Link from shoulder to elbow of a washed-down (IP67) six-axis arm, 100 yearly. Datum: shoulder axis, x to the elbow, z to the far side.

Shoulder, between cheeks at z ±52: reducer output Ø110 on z 30, spigot 70, M6 on Ø95 at 0°, ±15° and each quarter turn on, 6 mm pin at 30°. Motor on z 19, pilot 70, M5 on Ø95 at 45°. Seal 127 × 139 × 7, far side. Near side: Ø120 bearing sleeve, twelve M3 on Ø113 from 15°, on z −46. The column's setting gauge meets an M4 screw at x 73.6, y 63, on z −48.

Elbow at x 560; the next link fills z ±52. Reducer body Ø96, flange on z 80, M5 on Ø106 from 22.5°, 5 mm pin at 0°. Bearing 100 × 116 × 8 at z −62 to −70, seal 100 × 112 × 5 inside it.

Eleven leads pass within. You place covers, M6 end buffers, earth screw, cable tie and setting gauge. Peak torque 550 N m.

The link is a drum, a hollow shank and a fork, so it is sand cast in A356, lying flat, and milled from both sides. From solid it would start as 55 kg of metal.

The drum's faces are at z ±50, 2 mm off the cheeks. Inside, an 11 mm web is clamped between motor and reducer, and one 70 mm bore through it centres both.

The shank is about 95 × 96 mm with 6 mm walls. Its rounded corners leave a section modulus of about 50,000 mm³, so at 550 N m it sees some 550,000 / 50,000 = 11 MPa. The leads run inside.

The fork's cheeks begin at z ±54. The elbow's support bearing gets a seat 0.2 mm wide of its ring, which is potted there. On a link this long the two sides can't be cut exactly in line, and the compound takes up the error.

Both outer faces lie at z ±80, flat for reducer and covers. The wall behind the fork is 8 mm thick and carries the buffers.

CAD program (CadQuery, mm):

```python
"""Upper arm."""

import math
import cadquery as cq

SHOULDER_Z, SHOULDER_X = 400, -25  # the shoulder axis (A2) in the column's own axes, as is GAUGE_A2, the column's setting gauge
UPPER_ARM = 560
PITCH = {3: 0.5, 4: 0.7, 5: 0.8, 6: 1, 8: 1.25, 10: 1.5}
CLEAR = {3: 3.4, 4: 4.5, 5: 5.5, 6: 6.6, 8: 9, 10: 11}
DOWEL_L = {3: 10, 4: 12, 5: 16, 6: 20, 8: 24}
LEAD = 0.5
ALIGN, FLOAT = 0.2, 0.3
STOCK, DRAFT, WALL = 3, 1.2, 6  # castings
EIGHT, TWELVE = [22.5 + 45 * k for k in range(8)], [15 + 30 * k for k in range(12)]
DIAGONALS = (45, 135, 225, 315)
THREES = [90 * k + a for k in range(4) for a in (-15, 0, 15)]  # three beside each flat of the motor
UNIT_40 = dict(out=110, proud=6, body=127, out_pcd=95, out_angles=THREES, out_m=6, pin=6, out_pins=[30])
UNIT_32 = dict(body=96, pcd=106, screws=EIGHT, m=5, pin=5, pins=[0])
MOTOR_A2 = dict(pilot=70, pcd=95, m=5)
BEARING_A2 = (120, 136, 8)
BEARING_A3 = (100, 116, 8)
SEAL_A2 = (127, 139, 7)
NEAR_SEAL_A3 = (100, 112, 5)
SEAL_RIM = 2
GAUGE_A2 = (43, 469)
A2_FACE, A2_WEB = 30, 11
LINK_ROWS = [(-88, -88, 88, -48, 48, 5), (12, -86, 87, -48, 48, 5), (60, -65, 80, -48, 48, 5), (100, -47, 76, -48, 48, 5), (170, -31, 73, -48, 48, 5),
             (250, -22, 72, -48, 48, 5), (305, -22, 70, -48, 48, 5), (330, -25, 69, -53, 53, 4.5), (352, -31, 69, -69, 69, 3.8),
             (375, -37, 69, -90, 90, 3.8), (400, -44, 69, -103, 103, 4.8), (440, -53, 70, -108, 108, 6.5), (500, -64, 71, -108, 108, 7),
             (550, -71, 72, -108, 108, 7), (632, -72, 72, -108, 108, 7)]
LINK_ENDS = dict(start=88, end=72)
DRUM_FACE, DRUM_PADS = 50, (150, 134)  # far and near
LINK_GAP, LINK_SEAT, LINK_CHANNEL = 54, 80, 61
CROTCH = [(330, -80), (436, -16), (446, 4), (394, 94)]  # the floor between the cheeks
CROTCH_WALL = 8
CHANNEL_END, CHANNEL_R, FAR_CHANNEL = (412, 13), 34, ((462, 7), 36)
LINK_TIE = (441, 4)  # its screw, in the end of the crotch's wall
LINK_EARTH = (421, 33, -62)
LINK_SCREWS = [(623.5, 0), (587, 57), (587, -57), (505, 61), (505, -54), (438, 59), (438, -42), (372, 16)]
GAUGE_A3, GAUGE_A3_D, GAUGE_A3_Z = (592, -71), 16, 74
MASTER = {"A2": -94}  # where the gauge meets its reference screw
MARK_A2 = (cq.Location((0, 0, 0), (0, 0, 1), 90 + MASTER["A2"])
           * cq.Location((GAUGE_A2[1] - SHOULDER_Z, GAUGE_A2[0] - SHOULDER_X, 0))).toTuple()[0][:2]
A3_BEARING_Z = 62
SLEEVE_WALL = 7
SLEEVE_IN = 4
HUB_T = 13
HUB_A2 = BEARING_A2[0] - 2 * SLEEVE_WALL + 1
SLEEVE_PILOT = BEARING_A2[0] + 0.1
EARTH_FACE = 16
A2, A3 = [(0, 0)], [(UPPER_ARM, 0)]  # the two axes


def section(x, y0, y1, z0, z1, n, mid, slope):
    """The outline across X at x: y0 to y1 wide at height mid, z0 to z1 high. n: 2 an ellipse, 6 nearly square. Both halves lean in by slope, the draft."""
    y, half, edges = (y0 + y1) / 2, (y1 - y0) / 2, []
    for high in (z1 - mid, z0 - mid):
        lean = min(slope * abs(high), 0.6 * half)
        turns = [k * math.pi / 400 for k in range(401)]
        rise = [abs(math.sin(t)) ** (2 / n) if 0 < k < 400 else 0 for k, t in enumerate(turns)]
        fine = [(y + (half - lean * r) * math.copysign(abs(math.cos(t)) ** (2 / n), math.cos(t)), mid + high * r) for t, r in zip(turns, rise)]
        run = [0]
        for a, b in zip(fine, fine[1:]):
            run.append(run[-1] + math.dist(a, b))
        inner, i = [], 0
        for k in range(1, 16):
            s = run[-1] * k / 16
            while run[i + 1] <= s:
                i += 1
            inner.append([a + (b - a) * (s - run[i]) / (run[i + 1] - run[i]) for a, b in zip(fine[i], fine[i + 1])])
        ways = [cq.Vector(0, -lean, way * high).normalized() * (run[-1] / 16) for way in (1, -1)]
        points = [cq.Vector(x, *p) for p in (fine[0], *inner, fine[-1])]
        edges.append(cq.Edge.makeSpline(points, tangents=ways, parameters=list(range(17)), scale=False))
    return cq.Wire.assembleEdges(edges)


def barrel(row, depth):
    """Rows that close an end as a barrel about Z."""
    x, y0, y1, z0, z1, n, mid = row
    y, out = (y0 + y1) / 2, []
    for f in (0.12, 0.2, 0.3, 0.4, 0.5, 0.6, 0.7, 0.8, 0.87, 0.93, 0.97, 0.99, 1):
        fz = 1 - (1 - f) ** 4 * 1.3
        out.append((x + depth * (1 - math.sqrt(1 - f * f)), y + (y0 - y) * f, y + (y1 - y) * f, mid + (z0 - mid) * fz, mid + (z1 - mid) * fz, n, mid))
    return out


def even(rows):
    """Rows at even steps, on curves that pass through the given ones and never overshoot them."""
    steps = [math.hypot(b[0] - a[0], max(abs(v - u) for u, v in zip(a[1:5], b[1:5]))) for a, b in zip(rows, rows[1:])]
    rates = [[(v - u) / h for u, v in zip(a, b)] for a, b, h in zip(rows, rows[1:], steps)]
    slopes = [rates[0], *([2 * p * q / (p + q) if p * q > 0 else 0 for p, q in zip(a, b)] for a, b in zip(rates, rates[1:])), rates[-1]]
    out, count = [], min(max(round(sum(steps) / 11), 18), 52)
    for i in range(count):
        s, k = i * sum(steps) / (count - 1), 0
        while k < len(steps) - 1 and s > steps[k]:
            s, k = s - steps[k], k + 1
        t, h = s / steps[k], steps[k]
        out.append([(1 + 2 * t) * (1 - t) ** 2 * a + t * (1 - t) ** 2 * h * p + t * t * (3 - 2 * t) * b + t * t * (t - 1) * h * q
                    for a, b, p, q in zip(rows[k], rows[k + 1], slopes[k], slopes[k + 1])])
    return out


def body(rows, start, end, wall=0.0):
    """A smooth solid along X through rows (x, y0, y1, z0, z1, n); with wall, the room inside it. It closes as barrels of radius start and end."""
    rows = [(*r[:6], 0) for r in rows]
    if wall:
        near = [(rows[max(k - 1, 0)], rows[min(k + 1, len(rows) - 1)]) for k in range(len(rows))]
        rows = [(r[0], *(r[i] + wall * math.hypot(1, (b[i] - a[i]) / (b[0] - a[0])) * (1 if i % 2 else -1) for i in range(1, 5)), *r[5:]) for r, (a, b) in zip(rows, near)]
    for way, radius in ((1, start), (-1, end)):
        first, rest = (rows[0], rows[1:]) if way > 0 else (rows[-1], rows[-2::-1])
        first = (first[0] + way * wall, *first[1:])
        rows = (barrel(first, way * (radius - wall)) + rest)[::way]
    rows = even(rows)
    near = [(rows[max(k - 1, 0)], rows[min(k + 1, len(rows) - 1)]) for k in range(len(rows))]
    steep = [min(math.hypot(1, max(abs(b[1] - a[1]), abs(b[2] - a[2])) / (b[0] - a[0])), 2) for a, b in near]
    wires = [section(*r, math.tan(math.radians(DRAFT)) * s) for r, s in zip(rows, steep)]
    return cq.Workplane(obj=cq.Solid.makeLoft(wires))


def polar(pcd, angles, x=0):
    return [(x + pcd / 2 * math.cos(math.radians(a)), pcd / 2 * math.sin(math.radians(a))) for a in angles]


def rod(d, z0, z1, points=A2):
    return cq.Workplane("XY", origin=(0, 0, z0)).pushPoints(points).circle(d / 2).extrude(z1 - z0)


def block(x0, x1, y0, y1, z0, z1):
    return cq.Workplane("XY", origin=(x0, y0, z0)).rect(x1 - x0, y1 - y0, centered=False).extrude(z1 - z0)


def turned(profile, points=A2):
    """Solids of revolution about Z through (diameter, z) points, one at each of points."""
    solid = cq.Workplane("XZ").polyline([(d / 2, z) for d, z in profile]).close().revolve(360, (0, 0, 0), (0, 1, 0)).val()
    return cq.Workplane("XY").pushPoints(points).eachpoint(lambda loc: solid.moved(loc))


def boss(d, z0, z1, points=A2):
    """A cast boss: d across at z1, with draft toward z0."""
    foot = d + 2 * abs(z1 - z0) * math.tan(math.radians(1.5 * DRAFT))
    return turned([(0, z0), (foot, z0), (d, z1), (0, z1)], points)


def seat(d, mouth, floor, points=A2):
    """A bore from mouth to floor, with a lead-in."""
    way = math.copysign(1, mouth - floor)
    return turned([(0, floor), (d, floor), (d, mouth - way * LEAD), (d + 2 * LEAD, mouth), (0, mouth)], points)


def tapped(m, depth, points, face, way=1):
    """Blind threads from z = face, drilled three pitches deeper; way: 1 down, -1 up."""
    core, drilled = m - PITCH[m], depth + 3 * PITCH[m]
    tip = drilled + core / 2 * math.tan(math.radians(20))
    profile = [(0, 0), (m, 0), (m, depth), (core, depth), (core, drilled), (0, tip)]
    return turned([(d, face - way * z) for d, z in profile], points)


def dowelled(d, points, face):
    """Blind reamed holes down from z = face, for half a dowel."""
    drill, depth = d - 0.2, DOWEL_L[d] / 2 + 2.5
    tip = depth + 1 + drill / 2 * math.tan(math.radians(20))
    profile = [(0, 0), (d, 0), (d, depth - 1), (drill, depth - 1), (drill, depth + 1), (0, tip)]
    return turned([(w, face - z) for w, z in profile], points)


def pear(a, ra, b, rb, z0, z1):
    """Two circles and the tangents between them, drawn out from z0 to z1."""
    way = math.atan2(b[1] - a[1], b[0] - a[0])
    open_ = math.acos((ra - rb) / math.dist(a, b))
    on = lambda c, r, t: (c[0] + r * math.cos(way + t), c[1] + r * math.sin(way + t))
    return (
        cq.Workplane("XY", origin=(0, 0, z0))
        .moveTo(*on(a, ra, open_))
        .threePointArc(on(a, ra, math.pi), on(a, ra, -open_))
        .lineTo(*on(b, rb, -open_))
        .threePointArc(on(b, rb, 0), on(b, rb, open_))
        .close()
        .extrude(z1 - z0)
    )


def on_line(a, b, share):
    """A place on the line from a to b of the XY plane, with z square to it, to the left."""
    a, b = cq.Vector(*a), cq.Vector(*b)
    return cq.Plane(origin=a + (b - a) * share, xDir=(0, 0, 1), normal=cq.Vector(0, 0, 1).cross(b - a))


def crotch(z0, z1, wall=0):
    """What lies between the cheeks; with wall, the wall round it too."""
    sketch = cq.Workplane("XY", origin=(0, 0, z0)).polyline(CROTCH + [(670, 110), (670, -110)]).close()
    if wall:
        sketch = sketch.offset2D(wall, "intersection")
    return sketch.extrude(z1 - z0)


web, bearing_end = A2_FACE - A2_WEB, -A3_BEARING_Z - BEARING_A3[2]
earth, earth_z = [LINK_EARTH[:2]], LINK_EARTH[2]

outside = (
    body(LINK_ROWS, **LINK_ENDS)
    .intersect(block(-200, 800, -200, 200, -LINK_SEAT - STOCK, LINK_SEAT + STOCK))
    .union(boss(DRUM_PADS[0], 30, DRUM_FACE + STOCK))
    .union(boss(DRUM_PADS[1], -30, -DRUM_FACE - STOCK))
    .union(boss(GAUGE_A3_D, 0, -GAUGE_A3_Z, [GAUGE_A3]))
    .union(boss(13, -25, -48, [MARK_A2]))
)

# cable channel in the near cheek
near_channel = pear(A3[0], BEARING_A3[1] / 2 - 2, CHANNEL_END, CHANNEL_R, -LINK_CHANNEL, -110).cut(rod(BEARING_A3[1] + 12, 0, bearing_end, A3))

inside = (
    body(LINK_ROWS, wall=WALL, **LINK_ENDS)
    .intersect(block(-200, 800, -200, 200, -LINK_SEAT + 9, LINK_SEAT - 9))
    .cut(crotch(-200, 200, CROTCH_WALL))
    .cut(turned([(0, web - 2), (UNIT_40["out"] + 10, web - 2), (DRUM_PADS[0] + 6, 44), (0, 44)]))  # hub of A2
    .cut(rod(DRUM_PADS[1], HUB_T - DRUM_FACE, -60))
    .cut(rod(14, -34, -60, [MARK_A2]))
    .union(near_channel)
    .cut(rod(EARTH_FACE - 2, earth_z - 2, earth_z + 17, earth))
    .union(pear(*FAR_CHANNEL, CHANNEL_END, CHANNEL_R, LINK_CHANNEL, 110))
    .union(crotch(-LINK_GAP, LINK_GAP))
    .union(rod(HUB_A2 - 2 * STOCK, -80, 0))
    .union(rod(MOTOR_A2["pilot"] - 2 * STOCK, 0, 80))
    .union(rod(UNIT_40["out"] - 2 * STOCK, A2_FACE + STOCK, 80))
    .union(rod(UNIT_40["body"] - 2 * STOCK, A2_FACE + UNIT_40["proud"] + STOCK, 80))
    .union(rod(UNIT_32["body"] - 2 * STOCK, 0, 110, A3))
    .union(rod(NEAR_SEAL_A3[0], -110, 0, A3))
)

link = outside.cut(inside)
for way in (1, -1):
    link = link.cut(rod(170, way * DRUM_FACE, way * 60)).cut(block(300, 700, -100, 100, way * LINK_SEAT, way * 100))

# A2, far side: the seal and the reducer
link = (
    link.cut(seat(SEAL_A2[1], DRUM_FACE, DRUM_FACE - SEAL_A2[2]))
    .cut(rod(UNIT_40["out"] + 1, A2_FACE, DRUM_FACE))
    .cut(rod(UNIT_40["body"] + 2, A2_FACE + UNIT_40["proud"] - 1, DRUM_FACE))
)

# A2, near side: the sleeve's pilot and threads, and the hub's bore
sleeve_holes = polar(BEARING_A2[0] - SLEEVE_WALL, TWELVE)
link = (
    link.cut(seat(SLEEVE_PILOT, -DRUM_FACE, SLEEVE_IN - DRUM_FACE))
    .cut(rod(HUB_A2, -DRUM_FACE, HUB_T + 1 - DRUM_FACE))
    .cut(rod(3, SLEEVE_IN - DRUM_FACE, HUB_T - DRUM_FACE, sleeve_holes))
)

# A2, the web, with the screws and the dowel of the reducer's output
link = (
    link.cut(rod(HUB_A2 - 0.2, web - 3, web))
    .cut(seat(MOTOR_A2["pilot"], web, A2_FACE))  # centres motor and reducer; the sleeve's pilot is 0.1 wide, so the sleeve is set true to the axis with a dial, in retaining compound
    .cut(rod(CLEAR[UNIT_40["out_m"]], web, A2_FACE, polar(UNIT_40["out_pcd"], UNIT_40["out_angles"])))
    .cut(rod(UNIT_40["pin"], web, A2_FACE, polar(UNIT_40["out_pcd"], UNIT_40["out_pins"])))
    .cut(rod(MOTOR_A2["m"], web, A2_FACE, polar(MOTOR_A2["pcd"], DIAGONALS)))
)

# A3: the reducer in the far cheek; in the near cheek, from outside, the support bearing and its lip seal
link = (
    link.cut(seat(UNIT_32["body"], LINK_SEAT, LINK_GAP - 1, A3))
    .cut(rod(BEARING_A3[1] + 2, -LINK_SEAT, bearing_end, A3))
    .cut(seat(BEARING_A3[1] + ALIGN, bearing_end, FLOAT - A3_BEARING_Z, A3))
    .cut(seat(NEAR_SEAL_A3[1], FLOAT - A3_BEARING_Z, -LINK_GAP - SEAL_RIM, A3))
    .cut(rod((NEAR_SEAL_A3[0] + NEAR_SEAL_A3[1]) / 2, -LINK_GAP - SEAL_RIM, -LINK_GAP + 1, A3))
    .cut(tapped(UNIT_32["m"], 10, polar(UNIT_32["pcd"], UNIT_32["screws"], UPPER_ARM), LINK_SEAT))
    .cut(dowelled(UNIT_32["pin"], polar(UNIT_32["pcd"], UNIT_32["pins"], UPPER_ARM), LINK_SEAT))
)

# covers, gauges, earth and cable tie
link = (
    link.cut(tapped(3, 7, LINK_SCREWS[:-1], LINK_SEAT))
    .cut(tapped(3, 7, LINK_SCREWS[:-1], -LINK_SEAT, -1))
    .cut(rod(3, -LINK_SEAT, LINK_SEAT, LINK_SCREWS[-1:]))  # the thread at each cover's tip goes through the seat's ledge, and its thread lock seals it
    .cut(rod(6, -GAUGE_A3_Z, -LINK_GAP, [GAUGE_A3]))
    .cut(rod(EARTH_FACE, earth_z, earth_z - 3, earth))
    .cut(tapped(5, 11, earth, earth_z, -1))
    .cut(tapped(4, 8, [MARK_A2], -48, -1))
    .cut(tapped(4, 8, [LINK_TIE], -LINK_CHANNEL, -1))
)

# buffers of A3
for a, b, share in ((CROTCH[1], CROTCH[0], 0.18), (CROTCH[3], CROTCH[2], 0.6)):
    link = link.cut(cq.Workplane(on_line(a, b, share)).circle(3).extrude(-CROTCH_WALL - 1))

result = link
```
